Each landing leg of a 9.4 kg drone is a carbon tube that leans 27 degrees outward. We need the piece that joins it to the body. Datum: the point where the tube's axis meets the underside of the body's leg plate.

- The plate is level and 6 mm thick, with countersunk holes for M4 x 12 screws from above, 4.5 mm inward and 8.5 mm outward of the datum, 6.5 mm to each side.
- The tube is 22 mm outside, ground to h8. It has a 4.1 mm hole in its outward wall, 13 mm from its upper end.
- Worst landing: 277 N upward at the skid, 115 mm outward of the datum.
- The leg must come off in the field with one small key at most, and must not drop out if a clamp slackens.
- Outdoors, wet grass and grit.
- 400 a year.

The landing puts 277 x 0.115 = 32 N m on the joint. Taken by one pair of screws about the other, 13 mm away, that is 1.2 kN a screw, which M4 threads in 6061 hold over the 6 mm that the screws reach. I mill the socket from solid, with its top cut at 27 degrees so that it sits flat on the plate.

The tube goes 22 mm into a 22.05 mm bore and stops on solid metal, which also gives the M4 threads their depth. The sleeve is 28 mm outside, so its wall is 3 mm and still closes when slit. A 1 mm slit and one M3 pinch screw, in a short lug on the inner side, take up the play.

On the outer side a rib gives thread to an M4 thumb screw, 28 mm from the datum along the tube. Its tip enters the tube's hole, so the leg stays in if the pinch screw works loose.

The model, in OpenSCAD:

```openscad
// Leg socket. Along the strut, z = 0 in the middle of its slanted top.

$fn = 96;
eps = 0.01;

CORE = [[3, 2.5], [4, 3.3]];
CLEAR = [[3, 3.4]];
RUN_OUT = 2; // drilled past a blind thread
LEAD_IN = 0.4;
SEAT_PLAY = 0.05;
SPLAY = 27;
STRUT_D = 22;
LEG_SOCKET_SCREWS = [for (x = [-4.5, 8.5], y = [-6.5, 6.5]) [x, y]];
LEG_SOCKET_D = 28;
LEG_SOCKET_L = 37;
LEG_SEAT = 15;
LEG_LUG = 19.5;
LEG_LUG_L = 12;
LEG_RIB = 17.5;
LEG_PINCH = [-15.5, -31]; // x, z
LEG_KNOB = -28;
LEG_SAW = [-29, -25]; // x, z
LEG_THREAD = 8.6;
LEG_GROOVE = [1.587, 16, 0.5]; // width, length, depth
LUG_W = 10;
SAW_D = 40;
SAW_W = 1;
STEP_R = 3.048;

// A hole down from z = 0.
module hole(diameter, depth) {
    translate([0, 0, -depth])
        cylinder(d = diameter, h = depth + eps);
}

// A blind thread, with the tap drill's run-out.
module tapped(size, depth) {
    hole(size, depth);
    hole(lookup(size, CORE), depth + RUN_OUT);
}

// A face that looks toward -y, with its origin at (x, z).
module front(y, spot) {
    translate([spot[0], y, spot[1]])
        rotate([90, 0, 0])
            children();
}

module sleeve() {
    translate([0, 0, -LEG_SOCKET_L])
        linear_extrude(LEG_SOCKET_L + 15)
            // a rib outside and the pinch lug inside, both tangent to the sleeve
            hull() {
                circle(d = LEG_SOCKET_D);
                translate([-LEG_LUG, -4])
                    square([LEG_LUG + LEG_RIB, 8]);
            }
}

// Clears the sleeve above the pinch lug.
module step() {
    rotate([90, 0, 0])
        linear_extrude(2 * LEG_SOCKET_D, center = true)
            offset(r = STEP_R)
                offset(delta = -STEP_R)
                    polygon([
                        [-LEG_SOCKET_D / 2 - 0.5, 20],
                        [-LEG_SOCKET_D / 2 - 0.5, LEG_LUG_L - LEG_SOCKET_L],
                        [-30, LEG_LUG_L - LEG_SOCKET_L],
                        [-30, 20]
                    ]);
}

module strut_seat() {
    r = (STRUT_D + SEAT_PLAY) / 2;
    translate([0, 0, -LEG_SOCKET_L - eps]) {
        cylinder(r = r, h = LEG_SOCKET_L - LEG_SEAT + eps);
        cylinder(r1 = r + LEAD_IN + eps, r2 = r, h = LEAD_IN + eps);
    }
}

module groove() {
    front(-LEG_SOCKET_D / 2 + LEG_GROOVE[2], [0, -LEG_SOCKET_L])
        linear_extrude(LEG_GROOVE[2] + 1)
            hull()
                for (s = [-1, 1])
                    translate([0, s * (LEG_GROOVE[1] - LEG_GROOVE[0] / 2)])
                        circle(d = LEG_GROOVE[0]);
}

// The slit that a slitting saw leaves in the plane y = 0.
module saw_cut() {
    rotate([90, 0, 0])
        linear_extrude(SAW_W, center = true)
            hull()
                for (z = [-LEG_SOCKET_L - 10, LEG_SAW[1]])
                    translate([LEG_SAW[0], z])
                        circle(d = SAW_D, $fn = 192);
}

// M3 across the slit lug: spot face and clearance on the -y side, thread on the other.
module pinch_hole() {
    front(-LUG_W / 2 - 10, LEG_PINCH) hole(6, 10);
    front(-LUG_W / 2, LEG_PINCH) hole(lookup(3, CLEAR), LUG_W / 2);
    front(0, LEG_PINCH) tapped(3, LEG_THREAD);
}

difference() {
    sleeve();

    // slanted top and its screws
    rotate([0, SPLAY, 0]) {
        translate([-50, -50, 0])
            cube(100);
        for (p = LEG_SOCKET_SCREWS)
            translate(p)
                tapped(4, 7.1);
    }

    step();
    strut_seat();
    groove();
    saw_cut();
    pinch_hole();

    // knob
    translate([LEG_RIB, 0, LEG_KNOB])
        rotate([0, 90, 0])
            hole(4, LEG_RIB);
}
```
